Two of these plates, left and right, tie the upper and lower guide blocks of a robot's lifting carriage together. Each also carries a camera boom. Datum: the column's axis for y (rearward), the lower block's underside for z.

- Lower block: 40 mm high, M8 threads at y = -62 and -8, z = 20.
- Upper block: z = 250 to 300, M8 threads at y = -62, -8 and 112, z = 275.
- Both blocks start at y = -88, where a front plate lies across them.
- Boom bracket: on the outside, 80 mm wide and 144 mm high, centred on y = 45, z = 238, with four M8 screws at ±24 mm in y and ±36 mm in z. They can only be turned from outside.
- The boom's weight puts up to 150 N m on the bracket.
- The blocks are pushed apart, fore and aft, with 9.4 kN in all.
- One part must serve both sides. Ten a year.

A flat plate does all of this, and with no countersinks or steps it can be turned over to serve left and right. I cut it by laser from 12 mm 6061-T6 and drill and tap the small holes in a jig.

The thickness comes from the bracket: its M8 screws thread straight into the plate, and 12 mm gives them well over one diameter. The boom's 150 N m over 72 mm pulls two screws with about 1,040 N each.

The plate is 100 mm wide at the lower block and widens to 214 mm above, where it backs all but the top 10 mm of the bracket and reaches the rear screw at y = 112. Half of the 9.4 kN over the 255 mm between screw rows gives 1,200 N m. Even if all of that reached the narrow part, 105 mm wide, it would give only about 54 MPa. The inner corners of the step are rounded by 20 mm.

The model, in CadQuery:

```python
"""Carriage side. Here z counts from the floor: the lower block's underside, the brief's datum, is at z = 750."""

import cadquery as cq


def grid(us, vs):
    return [(u, v) for u in us for v in vs]


def both(size):
    return -size, size


CLEARANCE = {3: 3.4, 4: 4.5, 5: 5.5, 6: 6.6, 8: 9, 10: 11, 12: 13.5, 16: 17.5}
CARRIAGE_SIDE = 12
CARRIAGE_FRONT = -88
TOP_BLOCK_Z, LOW_BLOCK_Z = (1000, 1050), (750, 790)
CARRIAGE_SCREWS = {"top": grid((-62, -8), [1025]) + [(112, 1025)], "low": grid((-62, -8), [770])}
BOOM_AXIS = (210, 45)
BOOM_Z = 988
BRACKET_SCREWS = grid(both(24), both(36))


def make_carriage_side():
    side = (
        cq.Workplane("YZ")
        .polyline([
            (CARRIAGE_FRONT, LOW_BLOCK_Z[0]),
            (12, LOW_BLOCK_Z[0]),
            (22, 831),
            (100, 899),
            (126, 899),
            (126, TOP_BLOCK_Z[1]),
            (CARRIAGE_FRONT, TOP_BLOCK_Z[1]),
        ])
        .close()
        .extrude(CARRIAGE_SIDE)
    )
    # Rounded corners (y, z, radius)
    for y, z, radius in [(12, LOW_BLOCK_Z[0], 6), (22, 831, 20), (100, 899, 20), (126, 899, 6)]:
        corner = cq.selectors.NearestToPointSelector((CARRIAGE_SIDE / 2, y, z))
        side = side.edges("|X").edges(corner).fillet(radius)

    return (
        side.faces(">X")
        .workplane(origin=(0, 0, 0))
        .pushPoints(CARRIAGE_SCREWS["top"] + CARRIAGE_SCREWS["low"])
        .hole(CLEARANCE[8])
        .pushPoints([(BOOM_AXIS[1] + y, BOOM_Z + z) for y, z in BRACKET_SCREWS])
        .hole(8)
    )


result = make_carriage_side()
```
